A quarter-turn handle closes a cabinet door. This arm on its shaft reaches behind a fixed post and holds the door against its seal. Datum: the shaft's end face and axis; depths run into the cabinet.

- Shaft: a 9 mm square, 2.6 mm long, with an M5 screw and a 15 mm washer to hold the arm.
- Post: its near side is 31.5 mm from the axis, and it ends at depth 37 mm.
- The catch face lies behind the post at depth 43.2 mm and starts 34 mm from the axis. The arm slides onto it up a ramp.
- The neighbouring door's arm comes from the other side; stay short of 56.5 mm from the axis.
- A shelf begins at depth 51 mm.
- Someone may pull the latched door with 150 N, on top of the seal's push.

Dry nitrogen, no oil. 2,400 a year.

The arm has to step back 43.2 mm between the shaft and the post, so it is a strip with two bends. The step's outer face lies 22 to 27 mm from the axis and passes the post with 5 mm to spare, or 3 mm while the arm turns. The tip ends at 54 mm, which gives 20 mm of overlap on the catch and 2.5 mm to the middle between the doors.

With a section of 20 x 3 mm it stays 4.8 mm from the shelf. Being 3 mm thick on a 2.6 mm square, it is what the washer clamps. The weakest place is the 9.2 mm square hole: 150 N at the tip gives 150 x 54 / (10.8 x 3² / 6) = 500 MPa. The seal adds to that. Soft stainless would bend, so I take 420, cut and folded while soft, then hardened to 48 HRC, where it yields above 1,000 MPa.

The bends have a 4.5 mm inside radius. Tumbling takes off the edges that would scrape the catch.

The model, in OpenSCAD:

```openscad
// Cam. Cranked to reach the catch (the strike) behind the post.
// Origin: the shaft's axis at the door's front face, with z out of the cabinet.
// The shaft's end face, on which the arm seats, is at z = -24; depths run toward -z from there.

$fn = 96;

WALL = 1.2;
PROUD = 41;  // from the door's front face back to the post's front
SPINDLE_L = 24;
SQUARE = 9;
CAM_W = 20;
CAM_T = 3;
CAM_CRANK = 27;
CAM_L = 54;
STRIKE_T = 24;
SHIM_T = 1;
CORNER_R = 3;
eps = 0.01;

tongue = -PROUD - WALL - SHIM_T - STRIKE_T;

function unit(v) = v / norm(v);
function normal(a, b) = unit([a.y - b.y, b.x - a.x]);

// Arc of radius r that rounds the corner p on the way from a to b.
function arc(a, p, b, r) =
    let (
        u = unit(a - p),
        v = unit(b - p),
        half = acos(u * v) / 2,
        centre = p + unit(u + v) * r / sin(half),
        start = p + u * r / tan(half) - centre,
        from = atan2(start.y, start.x),
        sweep = (180 - 2 * half) * (cross(u, v) < 0 ? 1 : -1),
        steps = ceil($fn * abs(sweep) / 360)
    )
    [for (i = [0 : steps]) centre + r * [cos(from + sweep * i / steps), sin(from + sweep * i / steps)]];

// A line through the points, with a radius at each inner one.
function rounded(points, radii) =
    let (last = len(points) - 1)
    concat(
        [points[0]],
        [for (k = [1 : last - 1]) each arc(points[k - 1], points[k], points[k + 1], radii[k - 1])],
        [points[last]]
    );

// A bent strip, centred on the XZ plane. The sheet lies left of the corners; radii are the inside ones.
module folded(corners, t, length, radii) {
    last = len(corners) - 1;
    normals = [for (k = [0 : last - 1]) normal(corners[k], corners[k + 1])];
    left = [
        for (k = [0 : last])
            let (m = normals[max(k - 1, 0)], n = normals[min(k, last - 1)])
            corners[k] + (m + n) * t / (1 + m * n)
    ];
    turns_left = [for (k = [1 : last - 1]) cross(normals[k - 1], normals[k]) > 0];
    right_side = rounded(corners, [for (k = [0 : last - 2]) radii[k] + (turns_left[k] ? t : 0)]);
    left_side = rounded(left, [for (k = [0 : last - 2]) radii[k] + (turns_left[k] ? 0 : t)]);

    rotate([90, 0, 0])
        linear_extrude(height = length, center = true)
            polygon(concat(right_side, [for (i = [len(left_side) - 1 : -1 : 0]) left_side[i]]));
}

// What a rounded corner of the tongue loses.
module corner_cut() {
    translate([CAM_L - CORNER_R, CAM_W / 2 - CORNER_R, tongue - CAM_T - eps])
        linear_extrude(height = CAM_T + 2 * eps)
            difference() {
                square(CORNER_R + eps);
                circle(r = CORNER_R);
            }
}

module cam() {
    difference() {
        folded(
            [[CAM_L, tongue], [CAM_CRANK, tongue], [CAM_CRANK - 5, -SPINDLE_L], [-12, -SPINDLE_L]],
            CAM_T, CAM_W, [1.5 * CAM_T, 1.5 * CAM_T]
        );
        for (side = [0, 1])
            mirror([0, side, 0])
                corner_cut();
        cube([SQUARE + 0.2, SQUARE + 0.2, 2 * PROUD], center = true);
    }
}

cam();
```
